One channel of an eight-channel, 20 µl pipetting head: this part guides air between a piston and a disposable tip. Datum: its top; depths run downward.

- Piston: 1.5 mm in diameter, entering from above to a depth of 28 mm at most. It is sealed at the top by a 1.5 × 1 mm O-ring, which a plate covers.
- Holder: an aluminium block 13 mm thick, with a 6.8 mm reamed hole, opened to 8 mm for the top 3 mm. Channels are 9 mm apart.
- Tip: comes from below, seats 7.5 mm and seals on diameters of 4.9 and then 5.4 mm. The nozzle ends at 42 mm.
- Ejector: rests from 25 to 34 mm deep and slides 10 mm down. Its hole is 6.9 mm for the upper 5.5 mm, then 5.8 mm.
- Forces: 16 N up as a tip seats, about 32 N down as it is ejected.
- 1,600 a year.

All the diameters share one axis, so the cylinder is turned, from acetal rod. Acetal cuts cleanly and gives tips a smooth seat.

The nozzle has two bands. The 4.9 mm band takes the tip's narrower seal, and the 5.4 mm band begins 5.5 mm above the end, so a fully seated tip grips 2 mm of it. Above, the 6.5 mm shank ends 0.9 mm short of the resting ejector's narrower bore.

In the block, a 6.84 mm seat gives 0.04 mm of press. A 7.8 mm flange, 3 mm thick, takes the downward pull of ejection, and the covering plate takes the push of seating.

A single 2.1 mm hole runs right through. It clears the piston by 0.3 mm all round, so only the O-ring touches it, and no second bore is needed. At 42 mm long it is drilled from both ends.

The O-ring's gland is 3.2 mm wide and 1.4 mm deep. That leaves 0.85 mm for a 1 mm cord, a squeeze of 15 %.

CAD program (CadQuery, mm):

```python
"""Cylinder 20."""

import cadquery as cq

NOZZLE_END = -17
BLOCK_Z = (12, 25)
CHAMBER_FLOOR = BLOCK_Z[1]
CYLINDER_D = 6.5
CYLINDER_SEAT = 6.8
CYLINDER_PRESS = 0.04
CYLINDER_FLANGE = (7.8, 3)
SEAL_CORD = 1
TIP_BANDS, CYLINDER_NECK = (4.9, 5.4), -4.6  # a tip goes 7.5 up the nozzle; the ejector pushes its mouth past the nozzle's end
GLAND, GLAND_DEPTH = 1.7 * SEAL_CORD, 1.4 * SEAL_CORD  # a ring is squeezed 15 % and fills 70 %, or 85 % at its largest; rings and pistons get PFPE grease
SMALL_PISTON = 1.5
AIR_WAY = 2.1

piston = SMALL_PISTON

end, neck, seat = (z - CHAMBER_FLOOR for z in (NOZZLE_END, CYLINDER_NECK, BLOCK_Z[0]))
lower, upper, shank_r, seat_r, flange_r = (d / 2 for d in (*TIP_BANDS, CYLINDER_D, CYLINDER_SEAT + CYLINDER_PRESS, CYLINDER_FLANGE[0]))
tube = (
    cq.Workplane("XZ")
    .polyline([
        (0, end), (2, end), (lower, end + 1), (lower, end + 4.5), (upper, end + 5.5), (upper, neck - 0.6), (shank_r, neck),
        (shank_r, seat), (seat_r, seat + 1), (seat_r, -CYLINDER_FLANGE[1]), (flange_r, -CYLINDER_FLANGE[1]), (flange_r, 0), (0, 0),
    ])
    .close()
    .revolve(360, (0, 0, 0), (0, 1, 0))
    .faces(">Z")
    .workplane(origin=(0, 0, 0))
    .cboreHole(AIR_WAY, piston + GLAND, GLAND_DEPTH)
)

result = tube
```
